Two lenses in a laser welding head each need something to hold them down, and the same piece should centre the block above. Each lens is 50 across with a flat rim 4 thick, and lies in a 50.2 bore on a squeezed O-ring. The top of its rim is 34 below the block's top face.

The next block has a recess, 50.2 across and 3 deep, in its underside. One lens has a dome 43 across that rises inside the rim on this side. The beam needs 40 mm clear, and stray light shouldn't bounce back into it. We use 400 a year.

It's a spacer and a pilot in one, so a simple turned ring does both jobs. I make it 37 long: 34 up to the joint and 3 into the recess above. When the blocks are screwed together, the recess floor presses the tube on the lens, and the O-ring under the lens gives, so the glass isn't clamped hard.

The outside is 50.16, only 0.04 under the bores, which lines up the two blocks on the beam. The inside is 44. That clears the dome by half a millimetre all round, leaves the beam free, and, inside the lead-ins, still bears on a band of the rim nearly 2 mm wide. 6061-T6 is light and takes black anodising. The welding laser's light is near infrared, about 1.07 µm, and the usual organic black dyes reflect much of that, so the order must ask for an inorganic black, coloured with metal salts, which soaks up stray light there too. Short lead-ins at both ends keep it from catching as it slides in.

CAD program (CadQuery, mm):

```python
"""Lens tube."""

import cadquery as cq

PLAY = 0.04
LEAD_IN = 0.6
LENS_T = 4
LENS_SEAT = 50.2
LENS_DEPTH = 38
HEAD_PILOT = 3

LENS_TUBE_L = LENS_DEPTH - LENS_T + HEAD_PILOT

# it holds a lens down, and centres the piece above
result = (
    cq.Workplane("XY")
    .circle((LENS_SEAT - PLAY) / 2)
    .circle(44 / 2)
    .extrude(LENS_TUBE_L)
    .faces("<Z or >Z")
    .edges()
    .chamfer(LEAD_IN)
)
```
